We need 3,000 pinions a year to take 6 mN m at up to 37,000 rpm from a small servo motor, whose plain 1 mm shaft stands 2.35 mm out of its front face. From that face, the aluminium wheel to be driven (27 teeth, module 0.3, 20 degrees, shift -0.55) lies between 1.55 and 2.15 mm, with its axis 5.1 mm from the shaft's and a reduction of 27 to 7, and the pinion turns in a greased hole 3.1 mm wide that ends at 2.75 mm. It goes on before the motor is fitted, while a support backs the shaft's other end.

The tooth force is only 6 / 1.05 = 5.7 N, so free-cutting brass is strong enough and runs well against aluminium.

Seven teeth of module 0.3 are badly undercut unless shifted. I shift them +0.55, which matches the wheel, and shorten their addendum to 0.8 so that the tips do not become pointed. The pinion is then 2.91 mm over the tips, just under 0.1 mm clear in its hole, and 1.68 mm at the roots.

The bore is 0.99 mm, a 0.01 mm press fit, with 0.345 mm of brass around it at the roots. A round broach sizes it, and the teeth are hobbed on the finished bore so that they run true at speed.

At 1.9 mm long it is pressed until the ram meets the shaft's end. It then sits from 0.45 to 2.35 mm above the motor and covers the whole wheel. The upper end is chamfered 0.12 mm, since the wheel comes down over it.

CAD program (CadQuery, mm):

```python
"""Motor pinion; z = 0 is its lower end, 0.45 mm above the motor's front face."""

from math import acos, cos, hypot, pi, radians, sin, sqrt, tan
import cadquery as cq

EDGE = 0.1  # half of it carries the tooth outline past the tips, so that the blank ends the teeth
MODULE = 0.3
PINION_BACKLASH = 0.006


class Gear:
    def __init__(self, teeth, shift, addendum=1, pressure_angle=20, backlash=PINION_BACKLASH):
        self.teeth = teeth
        self.shift = shift
        self.addendum = addendum
        self.pressure_angle = pressure_angle
        self.backlash = backlash


MOTOR_PINION = Gear(7, 0.55, 0.8)


def tip_d(gear):
    return MODULE * (gear.teeth + 2 * gear.addendum + 2 * gear.shift)


def root_d(gear):
    return MODULE * (gear.teeth - 2.5 + 2 * gear.shift)


TOOTH_CHAMFER = 0.12
ROOT_FILLET = 0.12
MOTOR_SHAFT_D = 1
MOTOR_PINION_L, MOTOR_PINION_BORE = 1.9, MOTOR_SHAFT_D - 0.01  # pressed until the flat ram meets the shaft's end


def polar(r, angle):
    return (r * cos(angle), r * sin(angle))


def half_tooth(gear, r):
    """Half the angle that an involute tooth spans at radius r."""
    pressure, pitch_r = radians(gear.pressure_angle), MODULE * gear.teeth / 2
    roll = acos(min(1, base_r(gear) / r))
    thickness = MODULE * (pi / 2 + 2 * gear.shift * tan(pressure)) - gear.backlash
    return thickness / (2 * pitch_r) + tan(pressure) - pressure - tan(roll) + roll


def base_r(gear):
    return MODULE * gear.teeth / 2 * cos(radians(gear.pressure_angle))


def flank_foot(gear):
    """The radius at which the round root ends and the involute begins."""
    return max(base_r(gear), root_d(gear) / 2 + ROOT_FILLET)


def teeth_outline(gear, outside=None):
    """All teeth of a spur gear, the first on +x; each flank is two arcs through five points of its involute."""
    tip, step, base = (outside or tip_d(gear)) / 2, 2 * pi / gear.teeth, base_r(gear)
    first, last = (sqrt(r * r - base * base) for r in (flank_foot(gear), tip))
    radii = [hypot(base, first + (last - first) * share) for share in (0, 0.3, 0.55, 0.8, 1)]
    flanks = [[[polar(r, k * step + side * half_tooth(gear, r)) for r in radii] for side in (-1, 1)] for k in range(gear.teeth)]
    outline = cq.Workplane("XY").moveTo(*flanks[0][0][0])
    for k, (left, right) in enumerate(flanks):
        outline = (
            outline.threePointArc(left[1], left[2])
            .threePointArc(left[3], left[4])
            .threePointArc(polar(tip, k * step), right[4])
            .threePointArc(right[3], right[2])
            .threePointArc(right[1], right[0])
            .threePointArc(polar(root_d(gear) / 2, (k + 0.5) * step), flanks[(k + 1) % gear.teeth][0][0])
        )
    return outline.close()


def toothed_end(gear, length):
    """The end of a pinion's half section, chamfered so that its wheel slides into mesh."""
    return [(tip_d(gear) / 2, length - TOOTH_CHAMFER), (tip_d(gear) / 2 - TOOTH_CHAMFER, length)]


blank = (
    cq.Workplane("XZ")
    .polyline([(0, 0), (tip_d(MOTOR_PINION) / 2, 0), *toothed_end(MOTOR_PINION, MOTOR_PINION_L), (0, MOTOR_PINION_L)])
    .close()
    .revolve(360, (0, 0, 0), (0, 1, 0))
)

result = (
    teeth_outline(MOTOR_PINION, tip_d(MOTOR_PINION) + EDGE / 2)
    .extrude(MOTOR_PINION_L)
    .intersect(blank)
    .faces(">Z")
    .workplane(origin=(0, 0, 0))
    .hole(MOTOR_PINION_BORE)
)
```
